The motor of a pusher aircraft has no shaft for a propeller, only a flat rotating bell. This part joins the propeller's hub to it.

Datum: the bell's end face, with z pointing aft.

- The bell has a centring boss 8 mm across and 2 mm high, and four M3 threads, 5 mm deep, on a 23 mm circle.
- The hub is 9 mm thick with an 8 mm bore. Its front face must stand at least 9 mm from the bell.
- The hub has a 2.1 mm hole, 6 mm off centre, for a 2 × 12 mm drive pin.
- Behind the hub come a 0.8 mm washer and a nose nut with an M8 thread 13 mm deep.
- Torque 0.6 N·m, with peaks of 0.9, at up to 9,900 rpm. Thrust presses the hub toward the motor.
- It must run true, and the hub must come off in the field.

Running true at 9,900 rpm decides the process: turned from 6061-T6, with flange, shoulder and stud on one axis.

The flange is 30 mm across and 4 mm thick. An 8.02 mm bore centres it on the bell's boss, and it is cut 3 mm deep so that the boss never bottoms. Four 3.4 mm holes take the screws.

A 16 mm body carries the hub at 11 mm. The screw heads end at 7 mm, so they stay clear of it, and thrust goes straight into the shoulder. The drive pin presses into a 1.98 mm hole, 8 mm in the body and 4 mm in the hub. If it took the whole peak alone, 0.9 / 0.006 = 150 N would shear it at 48 MPa.

The stud guides the hub on 6 mm of plain 7.96 mm diameter. A 6.2 mm relief follows, still inside the hub, so the M8 thread starts at the hub's rear face and the nut always clamps fully. The thread is 11 mm long.

CAD program (FreeCAD, mm):

```python
"""Propeller adapter. Its flange sits on the bell's pilot and is held by four screws."""

import math
import FreeCAD as App
import Part
from FreeCAD import Vector

LEAD_IN = 0.3  # chamfer at the mouth of the centring bore
CLEAR = {2: 2.4, 2.2: 2.4, 2.9: 3.2, 3: 3.4, 5: 5.5}  # clearance holes by screw
BELL_PILOT = (8, 2)
BELL_HOLES = 23
ADAPTER_FLANGE = (30, 4)
ADAPTER_D = 16
ADAPTER_BODY = 11
ADAPTER_STUD = 20
HUB_T = 9
DRIVE_PIN_AT = (-6, 0)
DRIVE_PIN_HOLES = (1.98, 2.1)


def sin(degrees):
    return math.sin(math.radians(degrees))


def cos(degrees):
    return math.cos(math.radians(degrees))


def circle_of(diameter, count, start=0):
    """The centres of count holes on a pitch circle."""
    return [(diameter / 2 * cos(start + 360 * k / count), diameter / 2 * sin(start + 360 * k / count)) for k in range(count)]


def hole(at, diameter, depth):
    return Part.makeCylinder(diameter / 2, depth, Vector(*at))


def lead_in(at, diameter):
    """Chamfers the mouth of a bore."""
    return Part.makeCone(diameter / 2 + LEAD_IN, diameter / 2 - LEAD_IN, 2 * LEAD_IN, Vector(*at))


def turn(profile):
    """Revolves (diameter, z) about z."""
    points = [Vector(d / 2, 0, z) for d, z in profile]
    face = Part.Face(Part.makePolygon(points + points[:1]))
    return face.revolve(Vector(0, 0, 0), Vector(0, 0, 1), 360)


BELL_SCREWS = circle_of(BELL_HOLES, 4, 45)
HUB_Y = ADAPTER_BODY
STUD_D = 8
RELIEF_Y, RELIEF = HUB_Y + HUB_T - 3, (6.2, 3)

end, (neck, width), (flange, thickness) = HUB_Y + ADAPTER_STUD, RELIEF, ADAPTER_FLANGE
part = turn([(0, 0), (flange - 1, 0), (flange, 0.5), (flange, thickness), (ADAPTER_D, thickness), (ADAPTER_D, HUB_Y), (STUD_D - 0.04, HUB_Y),
             (STUD_D - 0.04, RELIEF_Y), (neck, RELIEF_Y), (neck, RELIEF_Y + width),
             (STUD_D, RELIEF_Y + width), (STUD_D, end - 1), (STUD_D - 2, end), (0, end)])
part = part.cut(hole((0, 0, 0), BELL_PILOT[0] + 0.02, BELL_PILOT[1] + 1))
part = part.cut(hole((0, 0, 0), BELL_PILOT[0] - 0.2, BELL_PILOT[1] + 1.6))
part = part.cut(lead_in((0, 0, 0), BELL_PILOT[0] + 0.02))
for x, y in BELL_SCREWS:
    part = part.cut(hole((x, y, 0), CLEAR[3], thickness))
part = part.cut(hole((*DRIVE_PIN_AT, 0), DRIVE_PIN_HOLES[0], ADAPTER_BODY))

result = part
Part.show(result)
```
